- Closes the upper end of a sloping pallet track, so that a pallet can't be pushed off backward.
- Datum: the track's middle, and the top of its two outer rails.
- Rails: 40 wide, centred 325 to each side, each with an 8 mm slot, 12.5 deep, along its top. M8 slot nuts fill it from 2.6 to 10.6 deep.
- Screws in stock: M8 x 50 with button heads.
- The pallet's plate lies from 12 to 20 above the rails. Its rear lugs and buffers stick out behind it, from 358 outward at each side, and must pass. Guide rollers and a rubber key hang under it near the track's middle, down to 25 below its underside.
- The worker lifts each pallet over this piece, so it should be low and have no sharp top edges.
- 40 a year.

A straight bar across both rails does this job. I use the 40 x 40 slotted profile in 6063: it is stiff over the 650 mm between the rails, and its corners are rounded to 4 mm, which suits a place where pallets and hands pass over.

Lying on the rails, it covers the height of the plate, 12 to 20, and goes on to 40. The rubber key must come over that, so the worker lifts a level pallet until its plate's underside is 65 above the rails, which is 53 up from where it rolls. The low button heads end at 44.4, under the plate's sides, and add nothing to this.

Its length is 690 mm, flush with the rails' outer sides. The ends are at 345, so the pallet's lugs pass 13 mm outside them.

Each end has one 8.2 mm hole, 20 mm in, through the slots and the core. An M8 x 50 screw goes through 40 mm of bar and 10 into the rail's slot, which nearly fills the nut and stays clear of the slot's floor. The bar is sawn, drilled twice, deburred and anodised. The 4 mm rounding runs only along the bar, and alone it would leave sharp edges at the sawn ends, where hands pass. So each end has a 0.5 mm chamfer round its outline, filed when the bar is deburred, before it is anodised.

The model, in FreeCAD:

```python
"""Back bar, drawn along Z from one end: the track's middle is at z = 345. Y is upright on the track, and the rails' top is at y = -20."""

import FreeCAD as App
import Part
from FreeCAD import Vector

GRID = 40
HALF = GRID / 2
SLOT_W, LIP, SLOT_DEPTH = 8.2, 4.5, 12.5
CORNER_R = 4
CORE_D, SKIN = 6.8, 1.8
SLOT_FLANK = [(SLOT_W / 2, HALF + 1), (SLOT_W / 2, HALF - LIP), (10, HALF - LIP), (10, 11.4), (6.2, HALF - SLOT_DEPTH)]
RAIL_Y = 325
END_CHAMFER = 0.5  # round the outline of each sawn end, where hands pass


def rounded_bar(side, radius, height, centre):
    """A square bar along Z with rounded corners, from the centre of its lower end."""
    box = Part.makeBox(side, side, height, centre - Vector(side / 2, side / 2, 0))
    middle = centre.z + height / 2
    return box.makeFillet(radius, [e for e in box.Edges if abs(e.CenterOfMass.z - middle) < 1])


BACK_BAR_HOLES = (HALF, 2 * RAIL_Y + HALF)
length = 2 * RAIL_Y + GRID

bar = rounded_bar(GRID, CORNER_R, length, Vector(0, 0, 0))
bar = bar.makeChamfer(END_CHAMFER, [e for e in bar.Edges if abs(e.CenterOfMass.z - length / 2) > 1])

# The 40 x 40 profile with 8 mm slots; the cutters stand out 1 mm at both ends
points = [Vector(-u, v, -1) for u, v in SLOT_FLANK] + [Vector(u, v, -1) for u, v in SLOT_FLANK[::-1]]
slot = Part.Face(Part.makePolygon(points + points[:1])).extrude(Vector(0, 0, length + 2))
cutters = [slot.rotated(Vector(0, 0, 0), Vector(0, 0, 1), a) for a in (0, 90, 180, 270)]

cutters.append(Part.makeCylinder(CORE_D / 2, length + 2, Vector(0, 0, -1)))

void = HALF - SKIN - 11.8
offset = HALF - SKIN - void / 2
for x in (-offset, offset):
    for y in (-offset, offset):
        cutters.append(rounded_bar(void, 2, length + 2, Vector(x, y, -1)))

bar = bar.cut(cutters)

# The holes are as wide as the slots, so they only cut the web between the slot floors
reach = HALF - SLOT_DEPTH + 1
bar = bar.cut([Part.makeCylinder(SLOT_W / 2, 2 * reach, Vector(0, -reach, z), Vector(0, 1, 0)) for z in BACK_BAR_HOLES])

result = bar
Part.show(result)
```
